The lower end of a drum pedal's return spring needs a bracket on the right post. Datum: the shaft's axis, in the spring's plane.

An M5 bolt in line with the spring is held in your part between a round nut above, 15 mm across, and a hexagon nut below, 10 mm across flats. The upper nut's seat is about 118 mm from the shaft. With the nuts slack, the bolt must swing about the shaft from 8° on the player's side to 11° on the drum's side, always pointing at the shaft and at the same distance.

The post offers a pad 10 mm wide, 14 mm inboard, its top 123 mm below the shaft, with M4 threads 129.5 and 138.5 mm below. The pedal's base begins at 152 mm.

The pull reaches 60 N, at every stroke. Visible, sometimes damp. 20,000 a year.

A bar curved about the shaft keeps the bolt's distance, and so the spring's tension, the same at every angle. Its inner radius is 118 mm, its thickness 5.5 mm and its length 60 mm. The 5.5 mm slot reaches 8.5° one way and 11.7° the other.

Zinc die casting forms the curve, the slot and the flange at once and takes chrome well. With the bolt at the far end, the bar overhangs the flange by 14.5 mm. The slot runs past the flange both ways, so the strip on the flange's side, 9.75 mm wide, carries the pull. It then sees 60 × 14.5 / 49 = 18 MPa in bending and, with the bolt 7.6 mm from its middle, about 6.5 MPa in shear from twist, together still low enough for zinc under a lasting load.

The flange is 4 mm thick and 19 mm wide, with two clearance holes for M4 screws. Two cheeks 2.5 mm high straddle the pad with 0.2 mm a side and stop the bracket turning when the pull is off centre. They have no draft, which the die maker must accept. The flange stands 2.5 mm clear of the round nut.

CAD program (FreeCAD, mm):

```python
"""Spring anchor. About the point of the shaft's axis above the slot."""

import math

import FreeCAD as App
import Part
from FreeCAD import Vector

DRAFT = 2
AXIS_Z = 177
MOUNT_X = 69
MOUNT_W = 10
MOUNT_SCREWS = (38.5, 47.5)
CRANK_X = -80
SPRING_X = CRANK_X - 3
ARC_R, ARC_T, ARC_L, ARC_OUT, ARC_IN, SLOT_W, SLOT_ENDS = 118, 5.5, 60, 7.5, 12.5, 5.5, (-24, 17.5)
FLANGE_T, FLANGE_W, FLANGE_TOP, FLANGE_BOTTOM = 4, 19, 62, 33
CHEEK_H, CHEEK_GAP = 2.5, MOUNT_W + 0.4  # the flange straddles the post's pad


def drilled(at, d, depth):
    """What the drill takes away, going in along -X."""
    r = d / 2
    points = [(0, 0), (0, r), (-depth, r), (-depth - 0.6 * r, 0), (0, 0)]
    profile = Part.makePolygon([at + Vector(x, y, 0) for x, y in points])
    return Part.Face(profile).revolve(at, Vector(1, 0, 0), 360)


def rounded(x0, x1, width, r_front, r_back):
    """Corner arcs of a rectangle, as (x, y, radius, from angle, to angle)."""
    y = width / 2
    return [
        (x1 - r_back, y - r_back, r_back, 0, 90),
        (x0 + r_back, y - r_back, r_back, 90, 180),
        (x0 + r_front, r_front - y, r_front, 180, 270),
        (x1 - r_front, r_front - y, r_front, 270, 360),
    ]


def tapered(corners, z, height, taper):
    """Solid on the outline around the corner arcs, narrowing away from z."""
    wires = []
    for h in (0, height):
        inset = abs(h) * math.tan(math.radians(taper))
        arcs = [
            Part.makeCircle(r - inset, Vector(x, y, z + h), Vector(0, 0, 1), start, end)
            for x, y, r, start, end in corners
        ]
        edges = []
        for arc, following in zip(arcs, arcs[1:] + arcs[:1]):
            edges.append(arc)
            edges.append(
                Part.makeLine(arc.valueAt(arc.LastParameter), following.valueAt(following.FirstParameter))
            )
        wires.append(Part.Wire(edges))
    return Part.makeLoft(wires, True, True)


cast = False

under, inner = -ARC_R - ARC_T, -MOUNT_X - SPRING_X

plan = rounded(-ARC_OUT, ARC_IN, ARC_L, 2.5, 8)
ring_start, ring_axis = Vector(-inner, 0, 0), Vector(1, 0, 0)
ring = Part.makeCylinder(ARC_R + ARC_T, 2 * inner, ring_start, ring_axis).cut(
    Part.makeCylinder(ARC_R, 2 * inner, ring_start, ring_axis)
)
anchor = tapered(plan, under, 2 * ARC_T, DRAFT).common(ring)
saddle = max(
    (face for face in anchor.Faces if isinstance(face.Surface, Part.Cylinder)),
    key=lambda face: face.CenterOfMass.z,
)
anchor = anchor.makeFillet(1, saddle.Edges)

# flange against the post
flange = rounded(inner - FLANGE_T, inner + FLANGE_T, FLANGE_W, 1.5, 1.5)
for z in (FLANGE_TOP, FLANGE_BOTTOM):
    anchor = anchor.fuse(tapered(flange, under, z - AXIS_Z - under, 1))
anchor = anchor.cut(
    Part.makeBox(FLANGE_T, ARC_L, ARC_L, Vector(inner + CHEEK_H, -ARC_L / 2, under - ARC_L / 2))
)
anchor = anchor.cut(
    Part.makeBox(FLANGE_T, CHEEK_GAP, ARC_L, Vector(inner, -CHEEK_GAP / 2, under - ARC_L / 2))
)

slot = [
    (0, SLOT_ENDS[1], SLOT_W / 2, 0, 180),
    (0, SLOT_ENDS[0], SLOT_W / 2, 180, 360),
]
anchor = anchor.cut(tapered(slot, under, 2 * ARC_T, -DRAFT))

if not cast:
    for z in MOUNT_SCREWS:
        anchor = anchor.cut(drilled(Vector(inner, 0, z - AXIS_Z), 4.5, FLANGE_T + 1))

result = anchor.removeSplitter()
Part.show(result)
```
